- Closes the bore of a KF40 vacuum valve by turning 90°; 3,000 needed a year.
- Origin: pipe axis. z runs along the stem towards the handle.
- Rubber seat: free bore 35 mm, flat pads at z = ±15.8 mm, stem holes 11.6 mm with a ridge closing to 10 mm at z = ±19 mm. The rim needs 0.5 to 1 mm of interference on diameter. The seat is stretched over the stems.
- Bushes: 12 mm bores, from 24 to 36.5 mm on both sides. The body ends at 42.5 mm on the far side.
- Metal stays outside a 39 mm sphere around the origin.
- Handle hub: 10 mm square socket from z = 41 to 56 mm. An M5 set screw at z = 50 mm, pointing along the plate, ends 3.45 mm from the axis and must stop the hub lifting.
- Loads: 995 N on the face at 10 bar; 13 N m of torque.
- Gap of at least 10 mm each side when open.
- Vacuum, air and nitrogen; -30 to 150 °C.

One piece of 304 keeps screws and trapped gas out of the vacuum. Turned from bar, it would start at over 0.7 kg and end near 0.1 kg, so it is forged flat with its stems, then turned and milled.

- **Rim:** 35.6 mm, 0.6 mm over the seat, with a 2.2 mm land. Land and shoulders lie on one sphere, so no edge turns in the rubber.
- **Plate:** 7 mm at the centre, leaving 14 mm each side in the 35 mm bore.
- **Journals:** 11.9 mm. At 10 bar each carries 498 N about 14 mm from the shoulder, which bends it at 42 MPa.
- **Drive:** 9.9 mm across flats. Even an 8.4 mm round core, clear of the screw's spot, takes 13 N m at 112 MPa in shear. The flats run out in ramps that the seat slides over.
- **Spot:** 5.6 mm wide and 1.5 mm deep. The screw locks the hub down. The spot is 0.6 mm wider than the screw, so the disc can centre itself in the seat before the screw is tightened.

CAD program (FreeCAD, mm):

```python
"""Disc. Stems along z, plate square to x."""

import FreeCAD as App
import Part
from FreeCAD import Vector
import math

FLAT_Z = 40.5
SCREW_Z = 50
DISC_D, RIM_T = 35.6, 4
DISC_T, RIM_LAND = 7, 2.2
SHOULDER_D, SHOULDER_R, FLANK, CONE_D, CONE_Z = 14.8, 2, 1.2, 5, 4
SHOULDER_Z = math.sqrt(DISC_D ** 2 - SHOULDER_D ** 2) / 2
STEM_D, STEM_R, STEM_TOP, PIVOT_END, STEM_LEAD = 11.9, 1.5, 55, 38, 1.4
SQUARE, SQUARE_PLAY, RUN_OUT = 10, 0.1, 3
SPOT_D, SPOT_DEEP = 5.6, 1.5  # takes the set screw's tip
SPOT_FLOOR = (SQUARE - SQUARE_PLAY) / 2 - SPOT_DEEP
CENTRE_DEEP = 2.5  # 60 degree centre hole in the pivot's end
CENTRE_R = CENTRE_DEEP * math.tan(math.radians(30))
ORIGIN, X, Y, Z = Vector(0, 0, 0), Vector(1, 0, 0), Vector(0, 1, 0), Vector(0, 0, 1)


def disc_plate():
    """The forged lens with its round rim, and the rounded cones that carry the stems."""
    bead = DISC_D / 2 - math.sqrt(RIM_T ** 2 - RIM_LAND ** 2) / 2
    bulge = (DISC_T - RIM_T) / 2
    face_r = (bead ** 2 + bulge ** 2) / (2 * bulge)
    circle = Part.Circle(Vector(DISC_T / 2 - face_r, 0, 0), Z, face_r)
    face = Part.Arc(circle, 0, math.asin(bead / face_r)).toShape()
    rim = Part.Arc(Vector(RIM_T / 2, bead, 0), Vector(0, bead + RIM_T / 2, 0), Vector(-RIM_T / 2, bead, 0)).toShape()
    axis = Part.LineSegment(Vector(-DISC_T / 2, 0, 0), Vector(DISC_T / 2, 0, 0)).toShape()
    lens = Part.Face(Part.Wire([face, rim, face.mirror(ORIGIN, X), axis])).revolve(ORIGIN, X, 360)

    foot = Vector(0, CONE_D / 2, CONE_Z)
    widest = Vector(0, SHOULDER_D / 2 + FLANK, SHOULDER_Z - FLANK)
    tip = Vector(0, 0, SHOULDER_Z + SHOULDER_D / 2)
    down = (foot - widest).normalize()
    up = (tip - widest).normalize()
    half = down.getAngle(up) / 2
    start = widest + down * (SHOULDER_R / math.tan(half))
    middle = widest + (down + up).normalize() * (SHOULDER_R / math.sin(half) - SHOULDER_R)
    end = widest + up * (SHOULDER_R / math.tan(half))
    corner = Part.Arc(start, middle, end).toShape()
    sides = Part.makePolygon([end, tip, Vector(0, 0, CONE_Z), foot, start])
    cone = Part.Face(Part.Wire([corner] + sides.Edges)).revolve(ORIGIN, Z, 360)
    return lens.multiFuse([cone, cone.mirror(ORIGIN, Z)]).removeSplitter()


stem = STEM_D / 2
disc = disc_plate().multiFuse([
    Part.makeCylinder(stem + 1, STEM_TOP, Vector(0, 0, SHOULDER_Z), Z),
    Part.makeCylinder(stem + 1, STEM_TOP, Vector(0, 0, -SHOULDER_Z), Vector(0, 0, -1)),
]).removeSplitter()

# Sealing land and shoulders lie on one sphere, so that no edge turns in the rubber
ball = DISC_D / 2
neck_z = math.sqrt((ball + STEM_R) ** 2 - (stem + STEM_R) ** 2)
neck = Vector(stem + STEM_R, 0, neck_z)
touch = neck * (ball / (ball + STEM_R))
inward = (X + neck * (1 / (ball + STEM_R))).normalize()
fillet = Part.Arc(Vector(stem, 0, neck_z), neck - inward * STEM_R, touch).toShape()
land = Part.Arc(touch, Vector(ball, 0, 0), Vector(touch.x, 0, -touch.z)).toShape()
stems = Part.makePolygon([
    Vector(stem, 0, -neck_z),
    Vector(stem, 0, STEM_LEAD - PIVOT_END),
    Vector(stem - STEM_LEAD, 0, -PIVOT_END),
    Vector(CENTRE_R, 0, -PIVOT_END),
    Vector(0, 0, CENTRE_DEEP - PIVOT_END),
    Vector(0, 0, STEM_TOP),
    Vector(stem - STEM_LEAD, 0, STEM_TOP),
    Vector(stem, 0, STEM_TOP - STEM_LEAD),
    Vector(stem, 0, neck_z),
])
profile = Part.Wire([fillet, land, fillet.mirror(ORIGIN, Z)] + stems.Edges)
disc = disc.common(Part.Face(profile).revolve(ORIGIN, Z, 360)).removeSplitter()

# Drive square; its flats run out in ramps that the seat slides over
ramp = Vector((SQUARE - SQUARE_PLAY) / 2, 0, FLAT_Z - RUN_OUT)
flat = Part.makeBox(STEM_D, 2 * STEM_D, STEM_TOP, ramp - Y * STEM_D)
flat = flat.makeFillet(RUN_OUT, [e for e in flat.Edges if e.CenterOfMass.distanceToPoint(ramp) < 1e-4])
disc = disc.cut([flat.rotated(ORIGIN, Z, angle) for angle in (0, 90, 180, 270)])

# The set screw stands in this spot, so that the handle cannot lift
disc = disc.cut(Part.makeCylinder(SPOT_D / 2, SQUARE, Vector(0, SPOT_FLOOR, SCREW_Z), Y))

result = disc.removeSplitter()
Part.show(result)
```
